On a crawler base a hydraulic motor, 204 mm in diameter, sits in a 30 mm drive plate that stands out from the frame's end plate. The motor reaches 123 mm behind the drive plate, away from the sprocket. The part wanted shields the motor from stones and stiffens the drive plate along its edge. From the drive's axis, the plate's round end has a radius of 153 mm; the end plate is 277 mm toward the frame, and the edges run back to it about 111 mm below and 93 mm above the axis. Chain links turn outside the round end, down to a radius of 158 mm, and may come 2 mm behind the plate's sprocket-side face. The sprocket can push toward the frame with 113 kN, 83 mm to the side of the plate's middle, or with 148 kN if a stone jams the track; a gusset and a stripper then help. Yearly need: 200.

One strip can do both jobs if it stands on edge round the plate. I laser-cut it from 12 mm S355, roll its middle to a 153 mm inside radius over 202°, and leave two straight legs that are welded to the end plate. The two tracks need mirror images, so half of the 200 strips are rolled the other way; the blank is the same.

Round the motor the width is 150 mm. Set back 6 mm from the plate's face, the band covers 24 mm of the edge and stands 126 mm behind the plate, 3 mm past the motor's end. A band 65 mm wide would stand only 41 mm behind the plate, and leave the last 82 mm of the motor's 123 mm bare. The set-back leaves 4 mm to the links at their worst; a flush band would be struck.

The strip keeps its full width as far as 100 mm on the frame's side of the drive's axis, and tapers from there to 65 mm at the end plate. The added width is on the edge away from the sprocket, so the root stays as reckoned below. It hangs between the tracks, 138 mm above the ground and 42 mm lower than the centre frame.

At the root the plate alone has a second moment of area of 0.46 million mm⁴. With the two legs it is 1.7 million. The 113 kN then gives about 285 MPa at the band's free edge, below the yield of 355 MPa. At 148 kN it would be about 373 MPa, so there the gusset and stripper must help; this is to be tested.

CAD program (CadQuery, mm):

```python
"""Guard band of the right track. The left track's is its mirror image."""

from math import atan2, cos, degrees, hypot, radians, sin, sqrt
import cadquery as cq

SPROCKET_X, SPROCKET_Z = 1020, 303
FRAME_REAR = 718
END_T = 25
GUARD_R, GUARD_T, GUARD_W, GUARD_ROOTS = 165, 12, 65, (178, 410)
GUARD_MOTOR_W, GUARD_TAPER_X = 150, -100  # the width round the motor, and where it starts to taper to GUARD_W at the end plate
GUARD_ROOT_X = FRAME_REAR + END_T - SPROCKET_X


def guard_angles():
    """Where the band's two legs leave its round end, about the drive's axis."""
    lower, upper = ((GUARD_ROOT_X, z - SPROCKET_Z) for z in GUARD_ROOTS)
    touch = lambda p, way: round(degrees(atan2(p[1], p[0])) + way * degrees(atan2(sqrt(hypot(*p) ** 2 - GUARD_R**2), GUARD_R)))
    return touch(lower, 1), touch(upper, -1)


def guard_line(r):
    """Root and tangent point of the lower leg, the far point, tangent point and root of the upper leg."""
    a0, a1 = map(radians, guard_angles())
    root = lambda a: (GUARD_ROOT_X, (r - GUARD_ROOT_X * cos(a)) / sin(a))
    return root(a0), (r * cos(a0), r * sin(a0)), (r, 0), (r * cos(a1), r * sin(a1)), root(a1)


inner, outer = guard_line(GUARD_R - GUARD_T), guard_line(GUARD_R)
low, high = guard_angles()
cut_back = [(outer[k][0] - GUARD_T * cos(radians(a)), outer[k][1] - GUARD_T * sin(radians(a))) for k, a in ((0, low), (4, high))]
band = (
    cq.Workplane("XY")
    .moveTo(*inner[1])
    .lineTo(*cut_back[0])
    .lineTo(*outer[0])
    .lineTo(*outer[1])
    .threePointArc(outer[2], outer[3])
    .lineTo(*outer[4])
    .lineTo(*cut_back[1])
    .lineTo(*inner[3])
    .threePointArc(inner[2], inner[1])
    .close()
    .extrude(GUARD_MOTOR_W)  # z = 0 is the edge toward the sprocket
)

# the taper's line runs on past both its ends, for a clean cut
start = (2 * GUARD_ROOT_X - GUARD_TAPER_X, 2 * GUARD_W - GUARD_MOTOR_W)
end = (2 * GUARD_TAPER_X - GUARD_ROOT_X, 2 * GUARD_MOTOR_W - GUARD_W)
taper = cq.Workplane("XZ").polyline([start, end, (start[0], end[1])]).close().extrude(GUARD_R, both=True)

result = band.cut(taper)
```
